- One side of a spray drone's landing gear, 400 a year.
- Datum: the floor under the aircraft's centre; x sideways, y fore and aft.
- Upper ends: two vertical sockets at x = 90, y = ±156 mm, with 20.1 mm bores from 528 to 550 mm height. An M4 bolt crosses each at 538 mm, in line with the aircraft's centre.
- A rail clamps on at 300 mm height, at x = 181, y = ±236 mm, and needs a straight length there. It carries half of a tank and batteries, 31 kg in all.
- Take-off mass 45.8 kg. Landing at 3 g, both sides touching.
- Must stand on a 20 degree slope with the centre of mass 530 mm up.
- Soft ground, stubble, chemicals.

One bent loop gives both struts and the skid without a joint near the ground. I use 6061 tube, 20 x 1.2 mm, bent in the softer T4 temper round a 50 mm radius, then aged and anodised.

From each socket the tube drops straight, bends at 504 mm height and runs outward through the rail's clamping point to the skid. The 32 mm straight at the top fills the 22 mm socket before the bend begins. The skid's centre line lies 310 mm out. Its flat reaches 279 mm fore and aft, and arctan(279 / 530) is 28 degrees, more than the slope.

In the 3 g landing each strut takes 337 N. Between skid and rail this acts over 129 mm, giving 43 N m and about 140 MPa, half the alloy's yield. If one side takes it all, the leg bends. A 4.2 mm cross hole at each end takes the socket's bolt.

The model, in OpenSCAD:

```openscad
// Leg.

$fn = 144;
eps = 0.01;

ARM_Z = 580;  // the arms' axes over the floor
PLATE_T = 1.2;
PLATE_GAP = 50;
BELLY_Z = -PLATE_GAP / 2 - PLATE_T;
LEG_D = 20;
LEG_WALL = 1.2;
LEG_BEND = 50;
LEG_R = 180;
LEG_KNEE_Z = 504;
SKID_X = 310;  // to the corner of the loop, were it sharp
SKID_Y = 350;
LEG_SOCKET_T = 4;
LEG_BOLT_D = 4.2;
LEG_BOLT_Z = -16;
LEG_TOP = [LEG_R * cos(60), LEG_R * sin(60), ARM_Z + BELLY_Z - LEG_SOCKET_T];

function unit(v) = v / norm(v);

// The right leg's centre line, from socket to socket.
front = [
    [LEG_TOP.x, -LEG_TOP.y, LEG_TOP.z],
    [LEG_TOP.x, -LEG_TOP.y, LEG_KNEE_Z],
    [SKID_X, -SKID_Y, LEG_D / 2]
];
corners = concat(front, [for (i = [2:-1:0]) [front[i].x, -front[i].y, front[i].z]]);

// Points and directions along the arc that rounds a corner.
function bend(before, corner, after) =
    let (
        way_in = unit(corner - before),
        way_out = unit(after - corner),
        turn = acos(way_in * way_out),
        reach = LEG_BEND * tan(turn / 2),
        start = corner - way_in * reach,
        inward = unit(way_out - way_in * cos(turn)),
        steps = ceil(turn * $fn / 360)
    )
    [for (i = [0:steps])
        let (a = turn * i / steps)
        [start + LEG_BEND * (way_in * sin(a) + inward * (1 - cos(a))),
         way_in * cos(a) + inward * sin(a)]];

// A round bar along the centre line, longer by extra at both ends.
module bent_rod(d, extra = 0) {
    last = len(corners) - 1;
    first_way = unit(corners[1] - corners[0]);
    last_way = unit(corners[last] - corners[last - 1]);
    path = [
        [corners[0] - first_way * extra, first_way],
        for (i = [1:last - 1]) each bend(corners[i - 1], corners[i], corners[i + 1]),
        [corners[last] + last_way * extra, last_way]
    ];
    n = $fn;
    rings = len(path);

    points = [
        for (station = path)
            let (
                way = station[1],
                u = unit(cross(way, [1, 0, 0])),
                v = cross(way, u)
            )
            for (j = [0:n - 1])
                station[0] + d / 2 * (u * cos(360 * j / n) + v * sin(360 * j / n))
    ];
    faces = [
        [for (j = [0:n - 1]) j],
        for (i = [0:rings - 2], j = [0:n - 1])
            let (
                k = (j + 1) % n,
                a = i * n + j,
                b = i * n + k,
                c = (i + 1) * n + k,
                e = (i + 1) * n + j
            )
            each [[a, e, c], [a, c, b]],
        [for (j = [n - 1:-1:0]) (rings - 1) * n + j]
    ];
    polyhedron(points = points, faces = faces, convexity = 6);
}

module leg() {
    difference() {
        bent_rod(LEG_D);
        bent_rod(LEG_D - 2 * LEG_WALL, eps);
        for (side = [-1, 1])
            translate([LEG_TOP.x, side * LEG_TOP.y, LEG_TOP.z + LEG_BOLT_Z + LEG_SOCKET_T])
                rotate([0, 0, side * 60])
                    rotate([0, 90, 0])
                        cylinder(d = LEG_BOLT_D, h = 2 * LEG_D, center = true);
    }
}

leg();
```
